- Touch bar across the front of a 159 mm wide rover: slides back 4 mm and presses two switch levers.
- Datum: centre line; y aft from the cover's front edge; z from the guides' plane.
- Guides at x ±73.6: bore 7.1 from y −18.3 to −7, where a step stops the bar; then 5.1.
- Return springs in the bores: inside 3.7, seated at y 6, 10.5 long at rest.
- A fixed tongue in each guide, 2.6 high, y −16.5 to −13.5, from 1.8 outboard of the axis, must keep the bar from coming out.
- Lever tips at rest: x ±67.7, y −25.0, z −0.6.
- The nose behind reaches y −39.7 and must stay covered after the travel.
- Either end must be able to go home alone.
- Loads: 35 N aft at the middle, 90 N aft at one corner, 50 N pull. Indoors; 10 a year.

One springy piece does it all: a 6.5 mm round bar in PA12, printed lying flat so that the layers follow the bow, then tumbled so that it slides well. In its 7.1 mm guides it has 0.6 mm of play, which lets one end go home alone.

The bow has R185 and stands 7.1 mm ahead of the nose, so 3.1 remain at the stop. As a straight beam on two supports, 35 N over 147 mm would give 48 MPa, about the material's strength. The bow and the held legs take part of that, but this is the point to test first.

Each leg ends in a shoulder at y −11, a 4.5 mm stem, and a 3.3 mm spigot that centres the spring. A groove 3.2 high runs along the tongue, and its rear end holds the bar in. Inside each corner a small flat, square to the travel, meets the lever.

The part in CadQuery (millimetres):

```python
"""Bumper bar."""

import math
import cadquery as cq

LEAD_IN = 0.3
HALF = 79.5
BAR_D = 6.5
BAR_X = 73.6
BAR_BOW_R, BAR_CORNER_R, BAR_CORNER_Y = 185, 13, -19.5
STRIKER_X, STRIKER_Y, STRIKER_H = (66.6, 70), -25.6, 3.6  # a flat inside each corner, square to the travel, pushes the lever's tip
TRAVEL = 4
GUIDE_PLAY = 0.6
LEG_END = -11
STEM_D = 4.5
STEM_END = -4.5
SPIGOT_D, SPIGOT_L = 3.3, 2.5  # centres the spring on the stem
TONGUE_END, TONGUE_L, TONGUE_W, TONGUE_TIP = -13.5, 3, 2.6, 1.8
SIDES = (1, -1)


def slab(x, y, z):
    """A box between two values on each axis."""
    return (
        cq.Workplane("XY")
        .box(abs(x[1] - x[0]), abs(y[1] - y[0]), abs(z[1] - z[0]), centered=False)
        .translate((min(x), min(y), min(z)))
    )


centre_x = BAR_X - BAR_CORNER_R
turn = math.asin(centre_x / (BAR_BOW_R - BAR_CORNER_R))
join = (centre_x + BAR_CORNER_R * math.sin(turn), BAR_CORNER_Y - BAR_CORNER_R * math.cos(turn))

path = (
    cq.Workplane("XY")
    .moveTo(-BAR_X, LEG_END)
    .lineTo(-BAR_X, BAR_CORNER_Y)
    .radiusArc((-join[0], join[1]), -BAR_CORNER_R)
    .radiusArc(join, -BAR_BOW_R)
    .radiusArc((BAR_X, BAR_CORNER_Y), -BAR_CORNER_R)
    .lineTo(BAR_X, LEG_END)
)
bar = cq.Workplane("XZ", origin=(-BAR_X, LEG_END, 0)).circle(BAR_D / 2).sweep(path)

# stem and spigot
stem = (
    cq.Workplane("XY")
    .polyline([
        (0, LEG_END),
        (STEM_D / 2, LEG_END),
        (STEM_D / 2, STEM_END - 0.1),
        (STEM_D / 2 - 0.1, STEM_END),
        (SPIGOT_D / 2, STEM_END),
        (SPIGOT_D / 2 - LEAD_IN, STEM_END + SPIGOT_L),
        (0, STEM_END + SPIGOT_L),
    ])
    .close()
    .revolve(360, (0, 0, 0), (0, 1, 0))
)
for s in SIDES:
    bar = bar.union(stem.translate((s * BAR_X, 0, 0)))

for s in SIDES:  # the strikers' inner halves stand proud of the corners, and their outer halves are sunk in
    bar = bar.union(
        slab([s * x for x in STRIKER_X], (STRIKER_Y - BAR_D / 2, STRIKER_Y), (-STRIKER_H / 2, STRIKER_H / 2))
    )
bar = bar.cut(
    cq.Workplane("XY")
    .box(2 * STRIKER_X[1], LEG_END - STRIKER_Y, 2 * BAR_D, centered=(True, False, True))
    .edges("|Z")
    .fillet(0.5)
    .translate((0, STRIKER_Y, 0))
)

for s in SIDES:  # the groove's rear end holds the bar in; the leg's shoulder takes the knocks
    bar = bar.cut(
        slab(
            (s * (BAR_X + TONGUE_TIP - GUIDE_PLAY / 2), s * HALF),
            (TONGUE_END - TONGUE_L - TRAVEL - GUIDE_PLAY, TONGUE_END),
            (-(TONGUE_W + GUIDE_PLAY) / 2, (TONGUE_W + GUIDE_PLAY) / 2),
        )
    )

result = bar
```
